Two AA cells lie side by side in a toy, 14.7 mm apart and pointing opposite ways, and this part joins their front ends in series. The ends stand 1.2 mm from the bay's front wall, though a negative end may lie 0.5 mm inside its jacket; springs behind press each cell forward with 2.5 to 6 N. Above the cells' centres by 8.6 mm is the outside of the bay's roof, open over each cell for 2.6 mm behind the wall and 5.1 mm across, with two 1.6 mm pegs 24 mm apart, 4.6 mm behind the wall; a lid holds down whatever lies there, 0.4 mm thick. Current reaches 1.1 A. The toy sells 100,000 a year.

The part must conduct, reach down through two openings and stay put without screws. Brass strip 0.4 thick, stamped and nickel plated, does all three.

- A flat bar, 28 by 3.6, lies on the roof. Two 1.7 holes drop over the pegs, and the lid clamps it.
- Two leaves, 4.5 wide and 14.7 apart, bend down with an inner radius of 1.2 and lie against the front wall, so the cells' push goes into the wall and not into the bend.
- Each leaf has an embossed pip, 0.8 high and 1.2 across its tip, level with the cell's centre. It fills the gap between leaf and cell, and reaches a negative end sunk by 0.5.
- About 37 mm of strip with a section of 1.44 mm² has 0.0016 ohm, so the loss at 1.1 A is under 2 mV.
- Bar, leaves and pips come from one strip in a progressive die.

The part in build123d (millimetres):

```python
"""Bridge contact. It joins the front ends of the two cells in series, and meets each with a pip.

Drawn where it lies in the toy: x = 0 is midway between the cells, y runs backward with the bay's front wall at 24.8,
and z runs up with the cells' centres at 21.1 and the outside of the bay's roof at 29.7.
"""

from build123d import *

LOW = (Align.CENTER, Align.CENTER, Align.MIN)
SIDES = (1, -1)
CELL_X = 7.35
CELL_Y = 26
CELL_Z = 21.1
BAY_Y = (24.8, 79.2)
BAY_WALL = 1.2
BAY_ROOF_Z = 28.5
BAY_TOP = BAY_ROOF_Z + BAY_WALL
STRIP_T = 0.4
LEAF_W = 4.5
BRIDGE_R = 1.2
PIP_D, PIP_H = 1.2, CELL_Y - BAY_Y[0] - STRIP_T  # 0.8 high: an R6 cell's negative end may lie 0.5 inside its jacket
BRIDGE_PEG = (12, 29.4)
BRIDGE_W = 28
BRIDGE_Y = (27.6, 31.2)
BRIDGE_END_Z = 18.6
PEG_HOLE_D = 1.7


def leaf(underside, radii):
    """A bent strip LEAF_W wide, from the corners (y, z) of the side that its foot lies on, and that side's radii."""
    with BuildPart() as strip:
        with BuildSketch(Plane.YZ):
            with BuildLine():
                FilletPolyline(*underside, radius=radii)
                offset(amount=STRIP_T, side=Side.RIGHT)
            make_face()
        extrude(amount=LEAF_W / 2, both=True)
    return strip.part


def bridge_corners():
    y = BAY_Y[0] + STRIP_T
    return [(BRIDGE_Y[1], BAY_TOP), (y, BAY_TOP), (y, BRIDGE_END_Z)]


with BuildPart() as bridge:
    with BuildSketch(Plane.XY.offset(BAY_TOP)):
        with Locations((0, sum(BRIDGE_Y) / 2)):
            Rectangle(BRIDGE_W, BRIDGE_Y[1] - BRIDGE_Y[0])
        with Locations(*[(side * BRIDGE_PEG[0], BRIDGE_PEG[1]) for side in SIDES]):
            Circle(PEG_HOLE_D / 2, mode=Mode.SUBTRACT)
    extrude(amount=STRIP_T)
    add([Pos(side * CELL_X, 0, 0) * leaf(bridge_corners(), BRIDGE_R) for side in SIDES])
    for y, mode in ((BAY_Y[0] + STRIP_T, Mode.ADD), (BAY_Y[0], Mode.SUBTRACT)):  # embossed pips
        with Locations(*[Plane((side * CELL_X, y, CELL_Z), z_dir=(0, 1, 0)) for side in SIDES]):
            Cone(PIP_D / 2 + PIP_H, PIP_D / 2, PIP_H, align=LOW, mode=mode)

result = bridge.part
```
